One upright shaft passes a worm reducer's output to three pinions. It turns at 69.5 rpm with 57 N m, and peaks reach 85 N m in a jam. Heights count from the underside of the lower bearing.

- Coupling hub: −24 to −4, bore 25, key 8 × 7 × 18 open to the shaft's lower end.
- Bearing 6005 (25 × 47 × 12): 0 to 12. It locates the shaft both ways.
- Pinions: bore 22, stacked from 19 to 83, all on one 6 × 6 × 56 key. The lowest, of 60 mm pitch diameter, pushes sideways with up to 85/0.03/cos 20° = 3.0 kN at 27. The highest, of 102 mm, pushes with up to 85/0.051/cos 20° = 1.77 kN at 75 when the jam is in its own train.
- Bearing 6003 (17 × 35 × 10): 150 to 160. Its outer ring floats.
- Nothing may stand above 167.

The pinions are dropped over the upper end before the 6003 goes on, and the shaft then rises into them. Greased gears, dry casing. We build 120 a year.

Since the pinions come over the upper end, the shaft steps down from its collar upward: 30 mm, 22 mm at the pinions, a 21 mm neck, then 17 mm for the 6003. The neck passes the 22 mm bores with 0.5 mm all round and still gives the upper bearing a 2 mm shoulder.

The 6005 is held between the 30 mm collar and a circlip, and the pinions stand on that collar, under another circlip.

It is C45, turned from bar and 188 mm long. All seats are ground between centres so that bearings and gears run true; undercuts at the higher shoulders give the wheel room to run out.

The pinion keyseat leaves 18.5 mm of the 22. At the lowest pinion the peak gives 85,000 / (π × 18.5³ / 16) = 68 MPa in torsion and 3,000 × 21 × 128/149 / (π × 18.5³ / 32) = 87 MPa in bending. The highest pinion pushes less, but nearer the middle between the bearings, and bends the shaft more: 1,770 × 69 × 80/149 / (π × 18.5³ / 32) = 105 MPa, with the same torsion. Both are modest for C45. One long keyseat lines up all three pinions. The coupling's keyseat runs out at the lower end, so the hub slides on over its key.

The model, in build123d:

```python
"""Countershaft, upright. Its z = 0 is the shaft's lower end, 24 under the lower bearing's underside; the heights among the constants count from the bench."""

from collections import namedtuple
from math import radians, tan
from build123d import *

SLIP = 0.02  # off the shaft, for a keyed or located seat
RUN = 0.05  # off the shaft, for a running fit
BALL_GRIP = 0.01
Circlip = namedtuple("Circlip", "groove width thickness back")
CIRCLIPS = {17: Circlip(16.2, 1.1, 1, 21), 18: Circlip(17, 1.3, 1.2, 21.5), 20: Circlip(19, 1.3, 1.2, 23.5), 22: Circlip(21, 1.3, 1.2, 26.5),
            25: Circlip(23.9, 1.3, 1.2, 30), 32: Circlip(30.3, 1.6, 1.5, 38), 50: Circlip(47, 2.15, 2, 57)}
CIRCLIP_END = 4
UNDERCUT_W, UNDERCUT_DEPTH = 2.5, 0.3
UNDERCUT_R, UNDERCUT_ANGLE = 0.6, 15
UNDERCUT_RAMP = UNDERCUT_DEPTH / tan(radians(UNDERCUT_ANGLE))
LOW_SHOULDER = 0.8  # a lower shoulder has none
KEYS = {17: (5, 5, 3), **dict.fromkeys((18, 19, 20, 22), (6, 6, 3.5)), 25: (8, 7, 4), 32: (6, 4, 2.5), 50: (6, 4, 2.5)}
KEYWAY_R = 0.5
CASE_H = 376
CASE_Z = 24  # height of the feet
CASE_TOP = CASE_Z + CASE_H
SHEET = 1.5  # also the inside bend radius
COVER_TOP = CASE_TOP - SHEET
PILLAR_H = 17
DECK_T = 8
DECK_TOP = COVER_TOP - SHEET - PILLAR_H
DECK_Z = DECK_TOP - DECK_T
MOTOR_Z = 109
REDUCER_HUB = 46
FACE_W = 16
CORE_GEAR_Z, GEAR_PITCH = 232, 24
SUN_GEAR_Z = CORE_GEAR_Z + GEAR_PITCH
PLATE_GEAR_Z = SUN_GEAR_Z + GEAR_PITCH
PINION_BORE = 22
STUB_COLLAR_T = 2
COUPLING_BORE = 25
COUPLING_KEY_L = 18
COUPLING_HUB = 20
COUPLING_GAP = 12
COUPLING_Z = MOTOR_Z + REDUCER_HUB + STUB_COLLAR_T
COUNTER_Z = COUPLING_Z + COUPLING_HUB + COUPLING_GAP
COUNTER_COLLAR_D, COUNTER_NECK_D = 30, 21
PINION_KEY_L, PINION_KEY_Z = 56, SUN_GEAR_Z + FACE_W / 2  # its straight flanks bear 17, 16 and 17 long in the three pinions
LANTERN_BEARING_Z = 213
LANTERN_BEARING_BORE = 25
LANTERN_BEARING_W = 12
SEAT_6005 = LANTERN_BEARING_BORE + BALL_GRIP
CUP_BEARING_BORE = 17
CUP_BEARING_W = 10
BEARING_FLOAT = 2
SEAT_6003 = CUP_BEARING_BORE + BALL_GRIP
CUP_FLOOR = 2
CUP_FLANGE = 13
TOP_BEARING_Z = DECK_Z - CUP_FLANGE + CUP_FLOOR + BEARING_FLOAT  # the shaft ends 3 under the deck's top
COUNTER_SEATS = (SEAT_6003, SEAT_6005, COUPLING_BORE - SLIP, PINION_BORE - SLIP)
CUT = Mode.SUBTRACT


def stepped(start, *steps, edge=0.5, zero=0, ground=()):
    """Half section of a turned body: each step is a diameter, the height at which it ends and, on a thread or seat, its lead-in.
    Outside corners are chamfered, and the ground diameters are undercut at their shoulders."""
    points, roots, radii = [(0, start)], [], [0, *(step[0] / 2 for step in steps), 0]
    for k, (d, end, *lead) in enumerate(steps):
        r = d / 2
        for z, inward, beside in ((start, 1, radii[k]), (end, -1, radii[k + 2])):
            if d in ground and beside - r > LOW_SHOULDER:
                corner = [(r - UNDERCUT_DEPTH, z), (r - UNDERCUT_DEPTH, z + inward * (UNDERCUT_W - UNDERCUT_RAMP)), (r, z + inward * UNDERCUT_W)]
                roots.append((r - UNDERCUT_DEPTH, z - zero, 0))
            else:
                size = max(min(*lead, r - beside), 0) if lead else edge * (r - beside > 4 * edge)
                corner = [(r - size, z), (r, z + inward * size)]
            points += corner[::inward]
        start = end
    with BuildSketch(Plane.XZ) as section:
        Polygon(*dict.fromkeys((round(r, 4), z - zero) for r, z in points + [(0, start)]), align=None)
        for root in roots:
            fillet(section.vertices().sort_by_distance(root)[0], UNDERCUT_R)
    return section.sketch


def groove_below(shaft, z, play=SLIP):
    """The steps of a shaft's end and the groove of a circlip that bears at z."""
    return (shaft - play, z - CIRCLIPS[shaft].width), (CIRCLIPS[shaft].groove, z)


def groove_above(shaft, z):
    return (CIRCLIPS[shaft].groove, z + CIRCLIPS[shaft].width), (shaft - RUN, z + CIRCLIP_END)


def key_body(shaft, length, plane):
    width, height, _ = KEYS[shaft]
    with BuildPart() as body:
        with BuildSketch(plane):
            SlotOverall(length, width, rotation=90)
        extrude(amount=height)
    return body.part


def keyseat(shaft, length, z, count=1):
    with BuildPart(mode=Mode.PRIVATE) as seat:
        add(key_body(shaft, length, Plane((shaft / 2 - KEYS[shaft][2], 0, z), (0, 1, 0), (1, 0, 0))))
        fillet(seat.edges().group_by(Axis.X)[0], KEYWAY_R)
    with PolarLocations(0, count):
        add(seat.part, mode=CUT)


pinion_clip, top_clip = PLATE_GEAR_Z + FACE_W, TOP_BEARING_Z + CUP_BEARING_W
with BuildPart() as shaft:
    revolve(stepped(COUNTER_Z, *groove_below(COUPLING_BORE, LANTERN_BEARING_Z), (SEAT_6005, LANTERN_BEARING_Z + LANTERN_BEARING_W),
                    (COUNTER_COLLAR_D, CORE_GEAR_Z), (PINION_BORE - SLIP, pinion_clip), *groove_above(PINION_BORE, pinion_clip), (COUNTER_NECK_D, TOP_BEARING_Z),
                    (SEAT_6003, top_clip), *groove_above(CUP_BEARING_BORE, top_clip), zero=COUNTER_Z, ground=COUNTER_SEATS))
    keyseat(COUPLING_BORE, 2 * COUPLING_KEY_L, 0)  # runs out at the end
    keyseat(PINION_BORE, PINION_KEY_L, PINION_KEY_Z - COUNTER_Z)

result = shaft.part
```
